In a drone's outrunner motor, this ring carries the magnets round the stator and closes their magnetic circuit. Heights are from the motor base's top face.

- 42 magnets form a ring 85.94 mm outside and 2 mm thick, from 7 to 27 mm high, bonded inside.
- An aluminium lid plugs into the top. Its spigot is 86.09 mm across, from 27.5 to 32 mm, and its shoulder, 89 mm across, rests on the ring at 32 mm.
- The joint to the lid carries 5 N m at up to 3,900 rpm.
- Cooling air enters under the ring, which must leave at least 600 mm² all round.
- The lower winding ends, down to 3.5 mm, should be shielded from knocks.
- A crash guard leaves a radius of 55 mm.
- Damp, with spray mist. 1,200 needed each year.

Closing the magnetic circuit calls for iron, so the ring is S235 mild steel, turned from tube in one chucking and painted against the damp. With 42 poles, each stretch of wall carries only half a small pole's flux, and 1.5 mm of wall keeps the rotating mass down.

The bore is a plain 86.00 mm from end to end. It gives the magnets 0.03 mm a side for adhesive and makes a 0.09 mm press on the lid's spigot. Even on a rigid spigot, that fit stretches the steel to 0.09 / 86 x 210,000 = 220 MPa, under its 235 MPa yield. The aluminium gives too, so the real stress is lower.

The ring is 29.5 mm long and ends 2.5 mm above the base. That covers the winding ends and leaves π x 86 x 2.5 = 675 mm² for air. A 0.4 mm chamfer leads the spigot in.

CAD program (OpenSCAD, mm):

```openscad
// Rotor ring. The origin is on its axis, 5 mm below the motor base's top face.

$fn = 192;

MOTOR_D = 89;
RING_BORE = 86;
RING_Z = [7.5, 37];

module rotor_ring_profile() {
    bore = RING_BORE / 2;
    outside = MOTOR_D / 2;
    low = RING_Z[0];
    high = RING_Z[1];
    polygon([
        [bore, low], [outside, low],
        [outside, high - 0.3], [outside - 0.3, high],
        [bore + 0.4, high], [bore, high - 0.4]
    ]);
}

module back_iron() {
    rotate_extrude() rotor_ring_profile();
}

back_iron();
```
